This part is the insulating vacuum wall of a 12 kV interrupter, and 20,000 are needed a year. Take the lower end face as datum. A soft copper flange, 61 mm across, is brazed flat on each end. Its 51.4 mm band reaches 2 mm into the bore and must centre there, though it outgrows the wall by 0.5 mm at the 820 C braze. Behind it a 49 mm skirt reaches 12.3 mm in. At 76 mm a copper ring, 50 mm across and flat from 47.2 mm outward, is brazed on an upward-facing seat and outgrows it by as much. It carries a 65 g shield, whose 44 mm wall passes down through the seat. The outside must give 120 mm of insulation in air at 75 kV. The diameter may reach 70 mm and the mass 550 g. One atmosphere presses from outside.

Alumina insulates, holds vacuum and survives the braze. The tube is pressed isostatically, turned green and fired, then ground only where metal joins it. Its length of 128 mm leaves 8 mm over the insulation asked. With 62 mm outside and a 51.4 mm bore the wall is an even 5.3 mm, and the tube weighs about 460 g.

Firing scatters the bore by about 1%, to 51.9 mm at most, so a land ground to 52 mm, 3 mm deep, still cleans up all round. It gives the copper band 0.6 mm of play, of which 0.1 mm remains at brazing heat. After the 0.5 mm chamfers each end face runs from 53 to 61 mm across, which takes the whole flat of the flange.

The ledge narrows the bore to 46 mm, which lets the 44 mm shield through. Its ground seat is flat from 46.8 to 50.6 mm, so a centred 50 mm ring still lies flat when hot. A 5 mm ramp carries the ledge from below.

The model, in FreeCAD:

```python
"""Envelope. Alumina tube; both ends and the ledge are ground and metallised for brazing."""

import FreeCAD as App
import Part
from FreeCAD import Vector

ENVELOPE_D, ENVELOPE_L, ENVELOPE_CHAMFER = 62, 128, 0.5
ENVELOPE_BORE = 51.4
LAND_D, LAND_L = 52, 3  # ground in each end of the bore to centre the end shields
LEDGE_Z, LEDGE_BORE, LEDGE_H, LEDGE_RAMP, LEDGE_R = 76, 46, 3, 5, 0.4  # seat of the main shield
land_d = LAND_D

outer, inner, ledge = ENVELOPE_D / 2, ENVELOPE_BORE / 2, LEDGE_BORE / 2
land = land_d / 2
c = ENVELOPE_CHAMFER
wall = [
    (land + c, 0), (outer - c, 0), (outer, c),
    (outer, ENVELOPE_L - c), (outer - c, ENVELOPE_L), (land + c, ENVELOPE_L), (land, ENVELOPE_L - c),
    (land, ENVELOPE_L - LAND_L), (inner, ENVELOPE_L - LAND_L),
    (inner, LEDGE_Z), (ledge, LEDGE_Z),
    (ledge, LEDGE_Z - LEDGE_H), (inner, LEDGE_Z - LEDGE_H - LEDGE_RAMP),
    (inner, LAND_L), (land, LAND_L), (land, c),
]
points = [Vector(r, 0, z) for r, z in wall]
profile = Part.Face(Part.makePolygon(points + points[:1]))
envelope = profile.revolve(Vector(0, 0, 0), Vector(0, 0, 1), 360)

# the four round edges of the ledge
ledge_edges = [e for e in envelope.Edges if isinstance(e.Curve, Part.Circle)
               and LEDGE_Z - LEDGE_H - LEDGE_RAMP - 1 < e.CenterOfMass.z < LEDGE_Z + 1]
envelope = envelope.makeFillet(LEDGE_R, ledge_edges)

result = envelope
Part.show(result)
```
